A dummy pod on a model rocket has to be carried beside the body. The body is a paper tube 34 mm in outside diameter. The pod is a paper tube 13.8 mm in outside diameter and 105 mm long, parallel to the body, with its axis 33.9 mm from the body's axis. Measured from the body's rear end, the pod runs from 9.5 mm behind to 95.5 mm ahead. Both tubes are glued on. On one of the three pods, a launch lug 4.8 mm in diameter and 63 mm long is glued in the corner between this part and the body. In handling and landing the pod gets side pushes of about 5 N at its axis. The builder handles the part loose before gluing. Mass must be kept to about a gram. We need 6,000 a year, three for each rocket.

The gap between the two tubes is 10 mm, so a flat plate of that height fills it and leaves room for the lug beside it. I cut it from 2 mm cedar sheet, 86 mm long at the body and 78 mm at the pod, with both ends slanted by 4 mm.

The grain runs lengthwise. With the grain across, a loose strip this long would snap in the fingers at under 1 N. The price is paid at the body joint: 5 N on the pod, 16.9 mm out, bends the root with 5 x 16.9 / (86 x 2²/6) = 1.5 MPa across the grain. Cedar splits there at about 1.5 to 2.5 MPa, so there is little or no margin. Glue fillets along both long edges are needed, and this stays the weak spot.

The model, in OpenSCAD:

```openscad
// Pod mount.

$fn = 96;

sheet = 2;
mount_l = 86;
mount_h = 10;
mount_slant = 4;
mount_outline = [
    [0, 0],
    [mount_l, 0],
    [mount_l - mount_slant, mount_h],
    [mount_slant, mount_h]
];

module pod_mount() {
    linear_extrude(height = sheet, center = true)
        polygon(mount_outline);
}

pod_mount();
```
